On the piston of a gas strut, a disc lands on a rounded steel bead of 11.4 mm bore inside a 13 mm tube and so ends the stroke, with 164 N of gas force plus the flap's momentum. It is clamped between a rod's 5.92 mm shoulder and a piston hub 8.4 mm across, on a 3.9 mm spigot, and may take up to 2 mm of length. During closing, an O-ring lies against its piston side, touching it on an 11.2 mm circle; gas from inside that circle must still get through, with at least 5 mm² open. 500,000 a year.

The disc is both a stop and half of a valve. As a stop it needs a strong rim, so it is stamped from 1.5 mm S235. At 12.6 mm across it overlaps the bead by 0.6 mm a side and keeps 0.2 mm clear of the tube's wall.

As a valve it needs openings that the O-ring can't cover. Three slots, 2 mm wide, run in from the rim to a radius of 4.1 mm, well inside the ring's contact radius of 5.6 mm. Each leaves about 2.5 mm² open there, 7.5 mm² in all. About three quarters of the rim remains to land on the bead.

Slots and webs are wider than the sheet is thick, which spares the punches: 2.1 mm remain between slot and centre hole. The slots' mouths have 0.8 mm corners, and tumbling rounds the edges by 0.3 mm, so the disc doesn't scrape the bore.

The part in FreeCAD (millimetres):

```python
"""Piston washer. Stops on the tube's bead; its edges are rounded by tumbling."""

import FreeCAD as App
import Part
from FreeCAD import Vector

spigot_hole = 4
washer_d, washer_t, washer_r = 12.6, 1.5, 0.3
ports, port_w, port_depth, port_corner = 3, 2, 2.2, 0.8

# One port: round at its inner end, open at the rim
x_in = washer_d / 2 - port_depth
x_arc = x_in + port_w / 2
x_out = washer_d / 2 + port_depth
a = Vector(x_out, port_w / 2, 0)
b = Vector(x_arc, port_w / 2, 0)
c = Vector(x_arc, -port_w / 2, 0)
d = Vector(x_out, -port_w / 2, 0)
outline = Part.Wire([
    Part.LineSegment(a, b).toShape(),
    Part.Arc(b, Vector(x_in, 0, 0), c).toShape(),
    Part.LineSegment(c, d).toShape(),
    Part.LineSegment(d, a).toShape(),
])
port = Part.Face(outline).extrude(Vector(0, 0, washer_t))

washer = Part.makeCylinder(washer_d / 2, washer_t)
for i in range(ports):
    washer = washer.cut(port.rotated(Vector(0, 0, 0), Vector(0, 0, 1), i * 360 / ports))

# Round the mouths of the ports, then the top and bottom edges
mouths = [
    e for e in washer.Edges
    if abs(e.tangentAt(e.FirstParameter).z) > 0.99
    and e.CenterOfMass.Length > washer_d / 2 - port_corner
]
washer = washer.makeFillet(port_corner, mouths)
rims = [
    e for f in washer.Faces
    if isinstance(f.Surface, Part.Plane) and abs(f.normalAt(0, 0).z) > 0.99
    for e in f.Edges
]
washer = washer.makeFillet(washer_r, rims)

result = washer.cut(Part.makeCylinder(spigot_hole / 2, washer_t))
Part.show(result)
```
